The wheelchair's control box has a fixed tray that forms its back, top and bottom. It still needs a cover for the front and both ends, removable for work on the modules. Two a year.

Datum: lower edge of the back, at mid-width; x forward, z up. The tray is 126 high, reaches to x 105.5 and is 365 wide. A foam seal, 2 thick, runs round its open edges and should be squeezed to 1.5. Four pillars with M4 threads end at x 107, at y ±172, z 20 and 100.

The computer's lamps must be visible at y −115, z 88, where a clear foil of 26 × 38 will be stuck inside. The electronics give off 40 W, and the box must keep out dust and splashes.

The tray carries the modules and the pillars only hold the lid, so the lid only closes and sheds heat. 1 mm 5052 sheet is enough once it is stiffened as below: it bends without cracking at a 1 mm inside radius and conducts heat better than plastic.

It is one U-shaped piece with two bends, 370 wide, 126 high and 108 deep, or 123 over the two angles glued on its front. The front's inner face lands on the pillars at x 107, which leaves exactly 1.5 mm to the tray's edge. The ends stand 1.5 mm off the tray's sides as well. The pillars therefore set the squeeze on the front beside them, and a tight screw can't crush the foam.

Elsewhere a bare sheet with square ends doesn't hold the squeeze of 0.5 mm. Soft foam pressed so far pushes back with about 15 kPa, or 0.06 N per mm of the front's width from both edges together; over the 344 mm between pillars that would bow the bare sheet by 15 mm, and it would spring the ends, which are free at the back, out by over 3 mm. Such a sheet gives way and the foam seals hardly at all at mid-width and at the back. So two aluminium angles of 15 × 15 × 1.5, 330 long, are glued outside along the front's top and bottom edges, which cuts the bow to about 0.05 mm. They end 7 mm short of the pillars, clear of the screw heads.

Both ends are bent 3° past square, which brings their back edges 5.6 mm in while the lid is off. The foam pushes them out again by about as much: the ends themselves bend by 3.4 mm, and the bare corners beyond the angles give another 2. So they stand about square on the foam, as the model shows them. They have to be held apart by hand while the lid slides on, or they scrape the foam off.

Four 4.5 mm holes take the M4 screws. A window of 16 × 28 with rounded corners shows the lamps and leaves the foil 5 mm of border to stick on. Laser-cutting makes holes and outline in one go, with no tool to pay for.

The part in build123d (millimetres):

```python
"""Controller lid."""

import math
from functools import cache
from build123d import *

CLEAR = {3: 3.4, 4: 4.5, 5: 5.5, 6: 6.6, 8: 9, 10: 11, 12: 13}  # ISO 273 clearance holes
SHEET_T, LID_T = 2, 1
CONTROL_W = 370
CONTROL_H = 126
CONTROL_PILLAR = 105
CONTROL_DEEP = SHEET_T + CONTROL_PILLAR + LID_T
CONTROL_PILLARS = [(y, z) for y in (-172, 172) for z in (20, 100)]
LAMP_WINDOW = ((-115, 88), (16, 28))
LID_ANGLE_W, LID_ANGLE_T, LID_ANGLE_L = 15, 1.5, 330  # stiffen the front against the foam
X, Y, Z = Vector(1, 0, 0), Vector(0, 1, 0), Vector(0, 0, 1)


def at(point=(0, 0, 0), way=Z, x=None):
    """A place at a point, with its z along way."""
    return Location(Plane(point, x_dir=x if x is not None else Y if abs(Vector(way).X) > 0.9 else X, z_dir=way))


def outline(*corners):
    """A face inside corners (x, y) or (x, y, radius)."""
    runs = []
    for before, corner, after in zip(corners[-1:] + corners[:-1], corners, corners[1:] + corners[:1]):
        tip = Vector(*corner[:2])
        if len(corner) == 2:
            runs.append([tip])
            continue
        back, on = (Vector(*before[:2]) - tip).normalized(), (Vector(*after[:2]) - tip).normalized()
        half = math.acos(back.dot(on)) / 2
        reach, rise = corner[2] / math.tan(half), corner[2] / math.sin(half) - corner[2]
        runs.append([tip + back * reach, tip + (back + on).normalized() * rise, tip + on * reach])
    return joined(runs)


def joined(runs):
    """A face from corners (one point) and arcs (three points), with lines between them."""
    edges = []
    for run, following in zip(runs, runs[1:] + runs[:1]):
        if len(run) == 3:
            edges.append(Edge.make_three_point_arc(*run))
        if (following[0] - run[-1]).length > 1e-6:
            edges.append(Edge.make_line(run[-1], following[0]))
    face = Face(Wire(edges))
    return face if face.normal_at().Z > 0 else -face


def folded(points, thick, radius):
    """The section of a sheet that is bent along a middle line, with that inside radius."""
    line, sides = [Vector(*p) for p in points], {1: [], -1: []}
    ways = [(b - a).normalized() for a, b in zip(line, line[1:])]
    for point, before, after in zip(line, ways[:1] + ways, ways + ways[-1:]):
        turn = before.cross(after).Z
        shift = Z.cross(before + after) * (thick / 2 / (1 + before.dot(after)))
        for hand, side in sides.items():
            corner = point + shift * hand
            side.append((corner.X, corner.Y) + ((radius + thick * (turn * hand < 0),) if abs(turn) > 1e-9 else ()))
    return outline(*sides[-1], *sides[1][::-1])


def half_section(*corners):
    """What is revolved about z: corners as (diameter, z) or (diameter, z, radius)."""
    return Plane.XZ * outline(*[(d / 2, *rest) for d, *rest in corners])


def sink(points, way, *corners):
    """Cuts a round hole of steps (diameter, depth) at each point, into a face that looks along way."""
    cutter = Solid.revolve(half_section((0, 0), *[(d, -depth) for d, depth in corners], (0, -corners[-1][1]) if corners[-1][0] else (0, -corners[-1][1] / 2)), 360, Axis.Z)
    add([cutter.moved(at(point, way)) for point in points], mode=Mode.SUBTRACT)


def drill(points, way, d, depth):
    sink(points, way, (d, 0), (d, depth))


@cache
def make_controller_lid():
    """Front and both ends. The ends are bent 3 degrees past square, and drawn as they stand on the foam."""
    half, front = CONTROL_W / 2 - LID_T / 2, CONTROL_DEEP - LID_T / 2
    with BuildPart() as lid:
        extrude(folded([(0, -half), (front, -half), (front, half), (0, half)], LID_T, LID_T), amount=CONTROL_H)
        drill([(CONTROL_DEEP, y, z) for y, z in CONTROL_PILLARS], X, CLEAR[4], LID_T)
        with BuildSketch(Plane.YZ.offset(CONTROL_DEEP)):  # window for the computer's lamps
            with Locations(LAMP_WINDOW[0]):
                RectangleRounded(*LAMP_WINDOW[1], 2)
        extrude(amount=-LID_T, mode=Mode.SUBTRACT)
        for z, inward in ((0, Align.MIN), (CONTROL_H, Align.MAX)):  # angles glued along the front's edges
            with Locations((CONTROL_DEEP, 0, z)):
                Box(LID_ANGLE_T, LID_ANGLE_L, LID_ANGLE_W, align=(Align.MIN, Align.CENTER, inward))
                Box(LID_ANGLE_W, LID_ANGLE_L, LID_ANGLE_T, align=(Align.MIN, Align.CENTER, inward))
    return lid.part


result = make_controller_lid()
```
